The middle body of a servo motor grips the stator, joins the two end pieces and leads its heat out. Quantity: 4,000 a year.

Distances are from the front end face; the rear end piece seats at 39.5 mm.

- Stator: steel, 54.08 mm across, from 4 to 24 mm, inserted from the front. It must stay gripped when 80 K warm, at 1.91 N m peak.
- Its circuit board, 50 mm across, follows at 29 mm. A key on it, 3 mm wide, at 240° from the x axis (y is up) and reaching 28.3 mm radius, sets the stator's angle.
- End pieces: centring rims 54 mm across in front and 52.5 mm at the rear, each 2 mm long.
- Four M3 bolts pass through at (±26.2, ±15) mm.
- M5 screw heads, 8.5 mm across, must be reached past the body at (±24.75, ±24.75) mm.
- Power socket on top: body 12.7 mm across and 5.7 mm along the axis, centred at 34 mm; M2 screws at 26.5 mm (±3) and 28.5 mm (±7).
- An M3 earth terminal needs bare metal near the socket.
- Outline within 62 mm square.

The board's key is wider in radius than the stator and enters from the front, so its keyway must run from the front end to the board. An extruded section gives that without a cut, together with the outside: 60 mm across flats, with corners cut back to a 60.4 mm round for the M5 heads. 6063 extrudes well and conducts heat.

The frame is shrunk on hot. It starts 0.08 mm tight. At 80 K aluminium outgrows steel by 11 × 10⁻⁶ × 80 × 54 = 0.05 mm, so 0.03 mm is left. The wall is 3 mm at its flats.

The front bore is 54 mm for 24 mm, then 52.5 mm. The step stops the stator, and a 1 mm groove in front of it lets the stator's sharp edge seat.

A window takes the socket's body, and four M2 threads take the screws. The earth screw has a milled pocket in the rear end, masked when the outside is painted.

The part in build123d (millimetres):

```python
"""Motor frame."""

from math import dist
from build123d import *

PITCH = {2: 0.4, 2.5: 0.45, 3: 0.5, 4: 0.7, 5: 0.8, 6: 1}
CLEAR = {2: 2.2, 2.5: 2.9, 3: 3.4, 4: 4.5, 5: 5.5}
MOTOR = 60
MOTOR_FLAT = 38
MOTOR_WAIST = 60.4
FRAME_AT = 110
FRAME_END = 149.5
LAMINATIONS = 40
LAMINATION_T = 0.5
STATOR_D = 54
STACK_AT, STACK_L = 114, LAMINATIONS * LAMINATION_T
STACK_END = STACK_AT + STACK_L
BOARD_KEY_W, BOARD_KEY_R, BOARD_KEY_ANGLE, BOARD_KEY_PLAY = 3, 28.3, 240, 0.2  # it runs in a keyway of the frame, and clocks the stator
FRAME_BORE = 52.5
FRAME_HOLLOW = 51
UNDERCUT_W = 1
TIE_SPAN = (52.4, 30)
EARTH_XY, EARTH_AT, EARTH_POCKET_W, EARTH_ANGLE, EARTH_HOLE = (14.5, 25.6), 144.5, 6.5, 220, (3, 7.5, 9)  # a bare seat in the frame's rear end
POWER_PLUG_END = 152
SOCKET_WINDOW = (13, 6)
SOCKET_R = 2.2
SOCKET_BACK = 8
POWER_SCREWS = (14, 13.5, 9.4)
POWER_FIXING = (6, 15.5, 1.5)


def stepped(start, rows, edge=0.4, inside=False, origin=None):
    """A stepped shaft or bore from the station start; rows are (diameter, end station). Every open edge gets a lead-in chamfer."""
    origin, way, points = start if origin is None else origin, -1 if inside else 1, []
    for k, (d, end) in enumerate(rows):
        for z, other, inward in ((start, k - 1, 1), (end, k + 1, -1)):
            rise = way * (d - rows[other][0]) / 2 if 0 <= other < len(rows) else edge + 1
            c = rise if rise < 0.55 else min(edge, rise - 0.45, end - start - 0.5)
            points += [(d - 2 * way * c, z - origin), (d, z + inward * c - origin)][::inward] if c > 0 else [(d, z - origin)]
        start = end
    return [p for p, q in zip(points, [(0, 0)] + points) if dist(p, q) > 1e-6]


FRAME_SEATS = stepped(FRAME_AT, [(STATOR_D, STACK_END), (FRAME_BORE, FRAME_END)], 0.3, True)
FRAME_UNDERCUT = (STATOR_D + 0.6, STACK_END - UNDERCUT_W - FRAME_AT, STACK_END - FRAME_AT)  # lets the core's sharp edge reach its shoulder


def grid(span):
    return [(sx * span[0] / 2, sy * span[1] / 2) for sx, sy in ((1, 1), (-1, 1), (-1, -1), (1, -1))]


TIE_XY = grid(TIE_SPAN)


def level(z):
    return Plane.XY.offset(z)


def top_plane(y):
    """Looks down on a piece: the sketch's x is the piece's Z, its y the piece's X."""
    return Plane((0, y, 0), x_dir=(0, 0, 1), z_dir=(0, 1, 0))


def half_section(outside, inside=None, radius=0):
    """What lies between two turned outlines, or between one and the axis; radius rounds the corners along the first."""
    inside = inside or [(0, outside[0][1]), (0, outside[-1][1])]
    with BuildSketch(Plane.XZ) as s:
        Polygon(*[(d / 2, z) for d, z in outside + inside[::-1]], align=None)
        if radius:
            fillet([v for v in s.vertices() if any(abs(v.X - d / 2) + abs(v.Y - z) < 1e-6 for d, z in outside[1:-1])], radius)
    return s.sketch


def band(d, z0, z1, other_d):
    return half_section([(max(d, other_d), z0), (max(d, other_d), z1)], [(min(d, other_d), z0), (min(d, other_d), z1)])


def tapped_hole(d, tapped, drilled, mouth=0):
    """A blind thread down from z = 0, with its drill's point; mouth is its chamfer."""
    core, top = d - PITCH[d], [(d / 2, -mouth), (d / 2 + mouth, 0)] if mouth else [(d / 2, 0)]
    with BuildPart() as hole:
        with BuildSketch(Plane.XZ):
            Polygon((0, 0), (0, -drilled - 0.3 * core), (core / 2, -drilled), (core / 2, -tapped), (d / 2, -tapped), *top, align=None)
        revolve(axis=Axis.Z)
    return hole.part


def motor_section(z=0, inset=0):
    """Four flats on a round body; the corners are relieved for the flange screws and their key."""
    with BuildSketch(level(z)) as s:
        Circle(MOTOR_WAIST / 2 - inset)
        Rectangle(MOTOR - 2 * inset, MOTOR - 2 * inset, mode=Mode.INTERSECT)
        Rectangle(MOTOR - 2 * inset, MOTOR_FLAT - 2 * inset)
        Rectangle(MOTOR_FLAT - 2 * inset, MOTOR - 2 * inset)
        fillet(s.vertices(), 1.2)
    return s.sketch


def keyed_round(d, play=0):
    """The connection board's outline or, with play, the frame's extruded hollow."""
    with BuildSketch() as s:
        Circle(d / 2)
        with PolarLocations(0, 1, BOARD_KEY_ANGLE):
            Rectangle(BOARD_KEY_R + 2 * play, BOARD_KEY_W + play, align=(Align.MIN, Align.CENTER))
        fillet([v for v in s.vertices() if abs(v.Y) > 1], 0.6)
    return s.sketch


def plug_screws(screws, end):
    """A plug's or socket's two screws, as seen from above."""
    return [(end - screws[1], side * screws[0] / 2) for side in (-1, 1)]


with BuildPart() as p:
    extrude(motor_section(), FRAME_END - FRAME_AT)
    for cut in (half_section(FRAME_SEATS), band(*FRAME_UNDERCUT, FRAME_HOLLOW)):
        revolve(cut, Axis.Z, mode=Mode.SUBTRACT)
    extrude(keyed_round(FRAME_HOLLOW, BOARD_KEY_PLAY), FRAME_END - FRAME_AT, mode=Mode.SUBTRACT)
    with Locations(*TIE_XY):
        Hole(CLEAR[3] / 2)
    with BuildSketch(top_plane(MOTOR / 2)):  # under the power socket
        with Locations((POWER_PLUG_END - SOCKET_BACK - FRAME_AT, 0)):
            RectangleRounded(*SOCKET_WINDOW[::-1], SOCKET_R)
    extrude(amount=-8, mode=Mode.SUBTRACT)
    with Locations(top_plane(MOTOR / 2)):
        with Locations(*plug_screws(POWER_SCREWS, POWER_PLUG_END - FRAME_AT), *plug_screws(POWER_FIXING, POWER_PLUG_END - FRAME_AT)):
            Hole(2 / 2, 8)
    with BuildSketch(level(EARTH_AT - FRAME_AT)):
        with Locations(Location(EARTH_XY, EARTH_ANGLE) * Pos(5, 0)):
            SlotCenterToCenter(10, EARTH_POCKET_W)
    extrude(amount=FRAME_END - EARTH_AT, mode=Mode.SUBTRACT)
    with Locations((*EARTH_XY, EARTH_AT - FRAME_AT)):
        add(tapped_hole(*EARTH_HOLE), mode=Mode.SUBTRACT)

result = p.part
```
